This part closes the underside of the left arm of a microscope's binocular, joins that arm to the spindle on which the binocular turns, and carries a prism on its inner face. From the spindle's axis, with x toward the eyepiece, the arm's outline has a 16 mm radius round the axis, widens to 43 mm at x = 41 and ends at x = 62.5, with M2 threads at (15, ±14) and (55.5, ±14.5); the spindle offers a 36 mm flange, a 15.96 mm pilot and M2.5 threads at (±8.3, ±8.3), and the prism covers x = -9 to 32 and 18 mm of width. The head's fixed cover lies only 1 mm below the flange's face, a 25 N hand on an eyepiece puts 3.3 N m through the joint, and 2,000 are needed a year.

No screw head may stand proud on either face: the prism lies over the spindle's screws, and the outer face swings 1 mm above the head's cover. So the four M2.5 holes are countersunk from inside and the four M2 holes from outside.

The plate is 3 mm thick, which takes both countersinks. Beyond the spindle's screws, its weakest section runs through the M2 holes at x = 15, where 36 mm of width less two 4.5 mm countersinks leaves 27 mm. Even without help from the arm's walls, the hand gives 3,300 / (27 x 3² / 6) = 81 MPa. That is under a third of what 6061-T6 bears before it yields.

A 16 mm reamed hole fits the spindle's pilot with 0.04 mm of play, which places the prism over the beam and lets the light in.

The outline repeats the arm's, so the joint is flush. Laser cutting follows that curve without tooling; countersinking, reaming and anodising come after.

The model, in OpenSCAD:

```openscad
// Rear lid.

$fn = 96;

ARM_R = 41;
ARM_HALF = 21.5;
KNUCKLE_R = 16;
LID_T = 3;
SIDES = [-1, 1];
CORNER_R = 16;
SPINDLE_D = 16;
eps = 1;

CAP_SCREWS = [for (s = SIDES) [ARM_R + 14.5, s * 14.5]];
LID_SCREWS = concat(CAP_SCREWS, [for (s = SIDES) [15, s * 14]]);
SPINDLE_SCREWS = [for (k = [0:3]) 11.8 * [cos(45 + 90 * k), sin(45 + 90 * k)]];

// Clearance hole for a countersunk screw of size m, going up from its mouth at z = 0
module clear(m, depth) {
    r = (m + 0.4) / 2;
    sink = 2.24 * m / 2;
    rotate_extrude()
        polygon([[0, -eps], [sink, -eps], [sink, 0], [r, sink - r], [r, depth], [0, depth]]);
}

module arm_section() {
    hull() {
        circle(KNUCKLE_R);
        translate([ARM_R, -ARM_HALF])
            square([ARM_HALF - CORNER_R, 2 * ARM_HALF]);
        for (s = SIDES)
            translate([ARM_R + ARM_HALF - CORNER_R, s * (ARM_HALF - CORNER_R)])
                circle(CORNER_R);
    }
}

difference() {
    translate([0, 0, -LID_T])
        linear_extrude(LID_T)
            arm_section();

    for (p = LID_SCREWS)
        translate([p[0], p[1], -LID_T])
            clear(2, 4);

    for (p = SPINDLE_SCREWS)
        translate([p[0], p[1], 0])
            rotate([180, 0, 0])
                clear(2.5, 4);

    translate([0, 0, -LID_T - eps])
        cylinder(d = SPINDLE_D, h = LID_T + 2 * eps);
}
```
